A cleaning robot has three shaft ends that need the same bearing housing: two at the track drives and one at the idle end of the brush. The datum is the plate face on the wet side.

- The plate has a 38.2 mm hole. At the tracks, plate and hull wall together are 11 mm thick; at the brush the plate is 6 mm. Four M5 screws lie on a 50 mm circle.
- Bearing: sealed stainless 6002, 15 x 32 x 9. The shaft's shoulder is 4 mm to the wet side. Beyond it the shaft is 20 mm, for a 20 x 30 x 5 lip seal.
- At the tracks, a gear motor with a 31.96 mm pilot, 3 mm long, must centre on the shaft's line from the dry side.
- Room on the wet side: 64 mm across and 19 mm deep at the tracks, screw heads included. At the brush, a 32 mm collar turns 13 mm from the plate.
- Load: 1.8 kN radially. Metal reaches 55 °C.
- 900 a year.

All the working surfaces are round and share one axis, so I turn the housing from 6061 and drill four holes. Spigot, bearing seat and seal seat then run true to each other.

The 38 mm spigot is 10.5 mm long. It centres both plate and hull wall, yet stays 0.5 mm short of the motor's face. The bearing seat runs on to the spigot's end, so the motor's pilot centres in the same bore. The bearing rests on a shoulder 4 mm to the wet side, and a circlip holds it from behind.

The seat is 0.02 mm under the bearing's size. Aluminium outgrows the steel ring by about 32 × 0.000013 × 35 = 0.015 mm when it warms from 20 to 55 °C, so a ring of full size keeps 0.005 mm of grip. A ring may be up to 0.011 mm smaller, and is then 0.006 mm loose in the heat. That is acceptable here: the load does not turn with the shaft, so the outer ring has little urge to creep, and shoulder and circlip still hold it.

The flange is 60 mm across and 12 mm high, which fits both places. The lip seal sits flush in its wet face, ahead of the bearing. The part is anodised.

The model, in build123d:

```python
"""Bearing housing. A 6002 bearing goes in from the spigot, and a lip seal from the wet side; z = 0 seats on the plate."""

import math
from build123d import *

CLEAR = {3: 3.4, 4: 4.5, 5: 5.5, 6: 6.6}  # clearance holes for metric screws, by thread size
B6002 = (15, 32, 9)
CLIP_32 = (33.7, 1.2, 5.4)
GROOVE_PLAY = 0.1  # a circlip's groove is this much wider than the ring
SEAL = (20, 30, 5)  # lip seal DIN 3760
LEAD = 0.5
SEAT_GRIP = 0.02
HOUSING_D, HOUSING_H, SPIGOT_D, SPIGOT_H, HOUSING_PCD = 60, 12, 38, 10.5, 50  # its spigot centres in both plate and hull
BEARING_AT, HOUSING_LAND = -5, 26  # where its bearing begins; the bore between bearing and seal


def bolt_circle(pcd, count=4, start=45):
    angles = [math.radians(start + 360 * k / count) for k in range(count)]
    return [(pcd / 2 * math.cos(a), pcd / 2 * math.sin(a)) for a in angles]


def section(*corners):
    """Half the section of a turned piece, through corners (diameter, z) or (diameter, z, chamfer)."""
    at, points = [Vector(c[0] / 2, 0, c[1]) for c in corners], []
    for k, corner in enumerate(corners):
        near = (at[k - 1], at[(k + 1) % len(at)])
        points += [at[k] + (q - at[k]).normalized() * corner[2] for q in near] if corner[2:] else [at[k]]
    return Face(Wire.make_polygon(points))


def clip_groove(clip, shaft, z, way=1):
    """Corners of a circlip's groove that begins at z and runs that way, in rising z."""
    low, high = sorted((z, z + way * (clip[1] + GROOVE_PLAY)))
    return [(shaft, low), (clip[0], low), (clip[0], high), (shaft, high)]


seat, shoulder, floor = B6002[1] - SEAT_GRIP, BEARING_AT + B6002[2], HOUSING_H - SEAL[2]
with BuildPart() as housing:
    revolve(section((seat, -SPIGOT_H, LEAD), (SPIGOT_D, -SPIGOT_H, LEAD), (SPIGOT_D, 0), (HOUSING_D, 0, LEAD), (HOUSING_D, HOUSING_H, LEAD),
                    (SEAL[1], HOUSING_H, LEAD), (SEAL[1], floor), (HOUSING_LAND, floor), (HOUSING_LAND, shoulder), (seat, shoulder),
                    *clip_groove(CLIP_32, seat, BEARING_AT, -1)[::-1]))
    with Locations(*bolt_circle(HOUSING_PCD)):
        Hole(CLEAR[5] / 2)

result = housing.part
```
